On the tail of a small motor shaft, this part carries a slipping brake clutch and the motor's magnet ring. 900 a year.

Datum: the shaft's end, z toward the motor.

- Shaft: 20.01 mm above z = 5, but 19.97 mm below z = 4, where a thin bearing sits inside it and must not be squeezed. A ball bearing's inner ring ends at z = 7.5.
- Clutch: a loose stack 3.7 mm high, bore 22.1 mm, friction faces 26 mm across, pressed together with 40 N; it slips at 0.28 N m. A separate collar with a 21.4 mm bore closes it from the motor side, with its end at z = 4.5.
- Magnet ring: 24 × 28 × 2 mm, centred on the shaft, from z = −0.5 to −2.5.
- A second magnet ring, 21 mm across, turns at another speed inside the first, at the same height.

Clutch and magnet ring both have to run true to the shaft, so one turned sleeve carries them. I take stainless 303: it cuts well, does not rust against the friction faces, and is hardly magnetic beside the magnet ring.

The bore is 19.98 mm. It grips with 0.03 mm only on the last 2.5 mm before the ball bearing and is free over the eased tail, so the thin bearing inside keeps its play. The sleeve's end stops against the bearing's inner ring.

Outside, a 21.42 mm seat takes the collar with a light press up to a shoulder. That shoulder and the 26 mm flange fix the clutch's height at 3.7 mm, so the spring force needs no adjusting.

Behind the flange, which is 1.3 mm thick, a 23.97 mm pilot centres the magnet ring. It is bored to 22 mm, so the slower ring turns inside it with 0.5 mm all round. The pilot is cut last, in a collet on the finished sleeve.

The part in FreeCAD (millimetres):

```python
"""Encoder spacer."""

import FreeCAD as App
import Part
from FreeCAD import Vector

LEAD = 0.3  # lead-in chamfer of small seats
SLIP = 0.03  # play of a pilot, taken off the shaft
PRESS = 0.02  # interference of a pressed seat
ENCODER_HUB = 2
SHAFT = 20
COLLAR = 22
BEARING_WIDTH = 4
WINDING = 3
SPACER = 1.5
STAR_THICK = 1.5
CLUTCH, CLUTCH_FLANGE, FRICTION_WASHER = 26, 0.8, 0.5  # 40 N on two faces: the clutch slips at 0.28 N m
FLAT_STAR_RISE = 3.2
FLAT_SPRING = 1.2
CLUTCH_SEAT = 21.4
FLAT_RING = (24, 28)  # bore and outside of the motor's magnet ring

# Small joint
reducer = 11  # end of the reducer
stack = 12
front_bearing = reducer + 3.5
stack_start = front_bearing + BEARING_WIDTH + 1
stack_end = stack_start + stack
rear_bearing = stack_end + SPACER + BEARING_WIDTH
plate = stack_end + WINDING + 1
floor = plate + 3
star = floor + FLAT_STAR_RISE
encoder = star + STAR_THICK + FRICTION_WASHER + CLUTCH_FLANGE
tail = encoder
stem_end = tail + 0.5 + ENCODER_HUB


def outline(points):
    """A closed polygon as a face; on XZ it is the half section (radius, z) of a turned piece."""
    corners = [Vector(r, 0, z) for r, z in points]
    return Part.Face(Part.makePolygon(corners + corners[:1]))


def broken(corners):
    """A half section from corners (radius, z) or (radius, z, chamfer)."""
    points = []
    for before, corner, after in zip([corners[-1], *corners], corners, [*corners[1:], corners[0]]):
        if len(corner) == 2:
            points.append(corner)
            continue
        for other in (before, after):
            way = Vector(other[0] - corner[0], other[1] - corner[1], 0)
            way.normalize()
            points.append((corner[0] + way.x * corner[2], corner[1] + way.y * corner[2]))
    return points


def flat_spring_seat():
    return star - FRICTION_WASHER - FLAT_SPRING


def encoder_spacer_section():
    """Pressed on up to the rear bearing, with z = 0 at the shaft's end. The flat brake's clutch lies ahead of its flange, and the motor's magnet ring behind it."""
    bore, seat, pilot = (SHAFT - PRESS) / 2, (CLUTCH_SEAT + PRESS) / 2, (FLAT_RING[0] - SLIP) / 2
    top, shoulder, end = (tail - depth for depth in (rear_bearing, flat_spring_seat(), stem_end))
    return broken([(bore, top), (seat, top, LEAD), (seat, shoulder), (COLLAR / 2, shoulder), (COLLAR / 2, CLUTCH_FLANGE), (CLUTCH / 2, CLUTCH_FLANGE), (CLUTCH / 2, end + ENCODER_HUB),
                   (pilot, end + ENCODER_HUB), (pilot, end, LEAD), (COLLAR / 2, end), (COLLAR / 2, 0), (bore, 0)])


spacer = outline(encoder_spacer_section()).revolve(Vector(0, 0, 0), Vector(0, 0, 1), 360)

result = spacer
Part.show(result)
```
